Two of these are used in each fishing reel, so 6,000 are needed a year. They end the travel of the drag lever.

- Each stands on a 2 mm steel track, 31 mm from the lever's axis and 85° from upright.
- The lever's head is 8 mm wide and must stop with its centre line at 71°. It sweeps 0.3 mm above the track.
- An M2.5 × 12 cap screw (head 4.5 mm wide, 2.5 mm high) holds post and track down. The threaded plate begins 5 mm below the track's upper face, and the screw needs at least 5 mm of thread in it.
- The screw's head must not stand proud, where it could catch line.
- A hard shove on the lever puts 166 N sideways on the post.
- Salt spray.

The lever's stop angle fixes the diameter. The post is 14° beyond the lever's centre line, so it stands 31 × sin 14° = 7.5 mm to the side. Less the lever's half width of 4 mm, that leaves a radius of 3.5 mm. A round post needs no turning into place.

I turn it from 303 stainless bar, 7 mm across and 5 mm high. 303 cuts quickly, which suits 6,000 small parts, though it resists salt less well than 316.

The screw sits on a floor 2 mm thick. Of its 12 mm, 2 go through the floor and 5 through track and gap, so 5 mm are left in the plate. The 5 mm counterbore clears the head and leaves a 1 mm wall. The head ends 0.5 mm below the rim, which has a 0.3 mm chamfer.

The model, in CadQuery:

```python
"""Stop post."""

import cadquery as cq

SMALL_HOLE_D = 2.8
STOP_D = 7
STOP_H = 5
STOP_BORE = 5
STOP_SEAT = 2

result = (
    cq.Workplane("XY")
    .circle(STOP_D / 2)
    .extrude(STOP_H)
    .faces(">Z")
    .edges()
    .chamfer(0.3)
    .faces(">Z")
    .workplane()
    .cboreHole(SMALL_HOLE_D, STOP_BORE, STOP_H - STOP_SEAT)
)
```
